Users take out a robot vacuum's brush roller from below, and this guard keeps it in. Take y from the roller's axis (rearward), x from the robot's centre, z from the floor.
1. The roller is 40 mm across, axis at z 20, bristled from x −75.5 to 80.5, and must reach the floor.
2. The housing's underside is at z 5, x ±86, y −24.4 to 26.4, with 2 mm walls. Ledges 8 mm wide at x ±72 stand 0.9 mm proud of its front and rear; their 45° tops lie at about z 16. A post on its front, at x 80 to 86, stands from z 5 up and reaches forward to y −28.
3. A bearing block, 14 mm across, lies on the axis from x −88.5 to −79, in a housing slot open below. Hold it up and endways.
4. Sills arrive from ramps that end at z 6, y −33.5, and must slide under. The head hangs from a hinge at y −60, z 18, and drops by up to 2.5° when a sill lifts the robot.
5. It opens by hand, at about 30 N an end.
6. Make 100,000 a year.

The guard is a 2 mm plate under the housing with a window of 161 × 30 mm for the roller. Four hooks grip the ledges. Each is about 1.5 mm thick at its root and 11 mm long, and bends 0.8 mm to pass: 1.5 × 1.5 × 0.8/11² = 1.5% strain, which ABS takes repeatedly. The barbs slope at 45° like the ledges, so a pull cams them free.

Injection moulding forms each barb through a window beneath it, without slides.

An apron slopes forward to y −30.6, with its lower edge at z 6.4. That is above the ramps' z 6, but only while the head is level. When a sill lifts the robot and the head drops 2.5°, the edge, 29.4 mm behind the hinge, sinks 29.4 × sin 2.5° = 1.3 mm to z 5.1. That is 0.9 mm too low, and the sill strikes it. Before this is made, the ramps must come down by 1.4 mm, to z 4.6, which leaves 0.5 mm, and their designer is asked for that; raising the apron instead would steepen it.

A plain apron also runs into the foot of the housing's post: its top starts to rise at y −27.55 and is 0.5 mm too high at y −28, so that corner can't seat and latch fully. From x 79.5 to 86 the apron's top is therefore cut down to z 5 as far forward as y −28.2. That leaves 0.85 mm of plastic at the thinnest, over that short width only, and keeps the apron's slope.

At the bearing end a rib carries the block from below and an upright wall stops it endways, with a lead-in at its top. A second wall shuts the slot under the block. Two ribs inside the housing's walls locate the plate.

CAD program (build123d, mm):

```python
"""Brush guard. Latches under the housing; it frames the mouth and holds the roller's end bearing. Its apron lifts the head over strips and rug edges. Here y counts from the robot's centre, 10 behind the roller's axis."""

from build123d import *

WALL = 2
DRAFT = 0.5
RUN = 0.2
ROLLER_Y = -10
ROLLER_R = 20
HEAD_X = 86
HEAD_Y0 = -34.4
HEAD_Y1 = 16.4
HEAD_Z0 = 5
LATCH_X, LATCH_W, LATCH_Z, LATCH_LEDGE = 72, 8, 16, 0.9
APRON_Y, APRON_Z, GUARD_LEAD_IN = -40.6, 6.4, 1.5
CORE_X0 = -75.5
CORE_X1 = 80.5
BLOCK_X0, BLOCK_X1, BLOCK_W = -88.5, -79, 14
POST_X, POST_Y = 80, -38  # inner side and front of the housing's post


def rect(x0, x1, y0, y1, r=0):
    with BuildSketch() as sketch:
        with Locations(((x0 + x1) / 2, (y0 + y1) / 2)):
            Rectangle(abs(x1 - x0), abs(y1 - y0))
        if r:
            fillet(sketch.vertices(), r)
    return sketch.face()


def pane(w, h, at=(0, 0), r=0):
    return rect(at[0] - w / 2, at[0] + w / 2, at[1] - h / 2, at[1] + h / 2, r)


def poly(*points):
    face = Face(Wire.make_polygon(points))
    return face if face.normal_at().Z > 0 else Face(Wire.make_polygon(points[::-1]))


def blank(outlines, z0, z1, draft=DRAFT, plane=Plane.XY):
    """Outlines extruded from z0 to z1, narrowing toward z1 by the draft; kept aside, to be trimmed before it is added or cut."""
    way, solids = UP if z1 > z0 else DOWN, []
    for outline in outlines if isinstance(outlines, list) else [outlines]:
        for solid in extrude(outline, abs(z1 - z0), dir=way, mode=Mode.PRIVATE).solids():
            sides = solid.faces().sort_by(Axis.Z)[1:-1]
            solids.append(plane.offset(z0) * (solid.draft(sides, Plane((0, 0, 0), z_dir=way), draft) if draft else solid))
    return Part(solids)


def pad(outlines, z0, z1, draft=DRAFT, plane=Plane.XY):
    add(blank(outlines, z0, z1, draft, plane))


def pocket(outlines, z0, z1, draft=DRAFT, plane=Plane.XY):
    """Cuts outlines from their mouth at z0 to z1."""
    add(blank(outlines, z0, z1, draft, plane), mode=Mode.SUBTRACT)


UP = (0, 0, 1)
DOWN = (0, 0, -1)
LATCH_FACES = [(x, y + out * (LATCH_LEDGE + 0.05), out) for x in (LATCH_X, -LATCH_X) for y, out in ((HEAD_Y0, -1), (HEAD_Y1, 1))]


def under_ramps():
    """Ledges and barbs meet at 45 degrees, so that a pull of about 30 N frees one end of the guard."""
    (_, y0, _), (_, y1, _) = LATCH_FACES[:2]
    return blank(poly((y0 - 1, 0), (y0 - 1, LATCH_Z - 1), (y0 + 2, LATCH_Z + 2), (y1 - 2, LATCH_Z + 2), (y1 + 1, LATCH_Z - 1), (y1 + 1, 0)), -HEAD_X, HEAD_X, 0, Plane.YZ)


def barb_ways():
    """The window under each latch, up to its barb."""
    return blank([rect(x - LATCH_W / 2 - 0.4, x + LATCH_W / 2 + 0.4, y + out * 0.25, y - out * 2.5) for x, y, out in LATCH_FACES], HEAD_Z0 - WALL, LATCH_Z + 1.2, 1) & under_ramps()


z0, z1, half, lead, nose = HEAD_Z0 - WALL, HEAD_Z0, LATCH_W / 2, GUARD_LEAD_IN, LATCH_FACES[0][1] - 2.2
with BuildPart() as guard:
    pad(rect(BLOCK_X0 - 2.2, HEAD_X, nose, HEAD_Y1) + [rect(x - half - 2.4, x + half + 2.4, ROLLER_Y, y + out * 1.8) for x, y, out in LATCH_FACES], z1, z0, 0)
    pad(poly((nose, z0), (nose, z1), (APRON_Y + 1.2, APRON_Z + 0.8), (APRON_Y, APRON_Z + 0.8), (APRON_Y, APRON_Z)), BLOCK_X0 - 2.2, HEAD_X, 0, Plane.YZ)
    pocket(rect(POST_X - 0.5, HEAD_X + 1, POST_Y - RUN, nose + 1), z1 + 1, z1)  # room for the post's foot
    pocket(rect(CORE_X0 - 2.5, CORE_X1 + 2.5, ROLLER_Y - 15, ROLLER_Y + 15, 3), z1, z0, 0)
    reach = HEAD_X - WALL - RUN
    ribs = blank([rect(-reach, reach, HEAD_Y0 + WALL + 0.15, HEAD_Y0 + 4), rect(-reach, reach, HEAD_Y1 - 4, HEAD_Y1 - WALL - 0.15)], z1, z1 + 3)
    add(ribs & blank(poly((-reach - lead, z1), (reach + lead, z1), (reach - lead, z1 + 2 * lead), (lead - reach, z1 + 2 * lead)), -HEAD_Y1, -HEAD_Y0, 0, Plane.XZ))
    pad(rect(BLOCK_X0 - 2.2, BLOCK_X0 - 0.1, ROLLER_Y - 7, ROLLER_Y + 7), z1, ROLLER_R + 2)
    pocket(poly((BLOCK_X0, ROLLER_R - 1), (BLOCK_X0, ROLLER_R + 2), (BLOCK_X0 - lead, ROLLER_R + 2)), -ROLLER_Y - 8, -ROLLER_Y + 8, 0, Plane.XZ)
    pad(rect(BLOCK_X0 - 1, BLOCK_X1 - 1, ROLLER_Y - 1.2, ROLLER_Y + 1.2), z1, ROLLER_R - BLOCK_W / 2)
    pad(rect(-HEAD_X + RUN, -HEAD_X + WALL - RUN, ROLLER_Y - 7, ROLLER_Y + 7), z1, ROLLER_R - BLOCK_W / 2)  # shuts the slot under the bearing block
    for x, y, out in LATCH_FACES:
        hook = poly(*((y + out * across, z) for across, z in ((-0.85, z1), (-0.85, LATCH_Z + 1.4), (0.3, LATCH_Z + 4), (1.4, LATCH_Z + 4), (1.8, z1))))
        add(blank(hook, x - half, x + half, 0, Plane.YZ) & blank(pane(LATCH_W, 8, (x, y)), z1, LATCH_Z + 4, 1))
    add(barb_ways(), mode=Mode.SUBTRACT)

result = guard.part
```
